A 35 kg robot arm stands on a short upright, 80 mm tall, which a customer's machine frame grips from any of its sides, in steps of 45°, using slot nuts made for a 10 mm mouth and a 5 mm lip, with a head 19 mm wide and 6 mm thick. On its top face lies a plate whose four M8 screws come down on a 96 mm circle, at 45° to the plate's sides, and reach 15.3 mm into the upright; four M12 bolt ends also hang 10 mm below that plate at the corners of a 122 mm square, and must stay free. The arm tips it with up to 550 N m and twists it with 520 N m, indoors with splashing water, and 300 are needed a year.

Slots on eight sides along the whole length call for an extrusion, in 6063-T6. A year's 24 m weighs about 420 kg, so one press run covers it.

The section is an octagon, 138 mm across its flats. The M12 bolts' near sides lie 80 mm from the centre and the flats 69 mm, so they clear by 11 mm. Each slot has a 10 mm mouth, a 5 mm lip and a chamber 20 mm wide and 7 mm deep for the nut's head.

A 104 mm bore takes out the middle and leaves 5 mm behind the slots. Four 16 mm wide pads stand into the bore for the M8 threads, which are tapped 18 mm deep from the top. Tipping along a diagonal loads one screw most, with 550 N m / 96 mm = 5.7 kN. The lower end is only sawn, since the frame holds the column by its slots.

CAD program (FreeCAD, mm):

```python
"""Column."""

import math
import FreeCAD as App
import Part
from FreeCAD import Vector

POINT = 140
PITCH = {2: 0.4, 3: 0.5, 4: 0.7, 5: 0.8, 6: 1, 8: 1.25, 12: 1.75}

COLUMN_FLATS = 138
COLUMN_SLOT = (10, 20, 5, 12)
COLUMN_SCREWS = (8, 35, 4, 96, 45)  # m, length, count, circle, start
COLUMN_H = 80


def at_angles(shape, count, start=0):
    return [shape.rotated(Vector(0, 0, 0), Vector(0, 0, 1), start + 360 * k / count) for k in range(count)]


def round_corners(prism, radius):
    return prism.makeFillet(radius, [e for e in prism.Edges if e.BoundBox.ZLength > COLUMN_H / 2])


def bar(x, length, width):
    """A box of the column's height, centred on (x, 0)."""
    return Part.makeBox(length, width, COLUMN_H, Vector(x - length / 2, -width / 2, 0))


def tapped(m, depth, place):
    """A blind tapped hole, down from place."""
    pitch = PITCH[m]
    drill = m - pitch
    drilled = depth + 2.5 * pitch
    point = drill / 2 / math.tan(math.radians(POINT / 2))
    thread = Part.makeCylinder(m / 2, depth + 0.5, place - Vector(0, 0, depth))
    floor = Part.makeCylinder(drill / 2, drilled - depth, place - Vector(0, 0, drilled))
    tip = Part.makeCone(0, drill / 2, point, place - Vector(0, 0, drilled + point))
    return thread.multiFuse([floor, tip])


def column_body():
    mouth, width, lip, depth = COLUMN_SLOT
    m, length, count, circle, start = COLUMN_SCREWS

    corner = COLUMN_FLATS / 2 / math.cos(math.radians(22.5))
    angles = [math.radians(22.5 + 45 * k) for k in range(8)]
    points = [Vector(corner * math.cos(a), corner * math.sin(a), 0) for a in angles]
    octagon = Part.Face(Part.makePolygon(points + points[:1]))
    body = round_corners(octagon.extrude(Vector(0, 0, COLUMN_H)), 4)

    body = body.cut(at_angles(bar(COLUMN_FLATS / 2, 2 * lip + 1, mouth), 8))
    slot = round_corners(bar(COLUMN_FLATS / 2 - (lip + depth) / 2, depth - lip, width), 1)
    body = body.cut(at_angles(slot, 8))

    # the bore's seam lies within a screw port
    bore = Part.makeCylinder(COLUMN_FLATS / 2 - depth - 5, COLUMN_H)
    body = body.cut(bore.rotated(Vector(0, 0, 0), Vector(0, 0, 1), start))

    port = round_corners(bar(circle / 2 + 0.5, 16, 16), 4)
    return body.multiFuse(at_angles(port, count, start)).removeSplitter()  # screw ports


def column_holes():
    m, length, count, circle, start = COLUMN_SCREWS
    return at_angles(tapped(m, 18, Vector(circle / 2, 0, COLUMN_H)), count, start)


column = column_body().cut(column_holes()).removeSplitter()

result = column
Part.show(result)
```
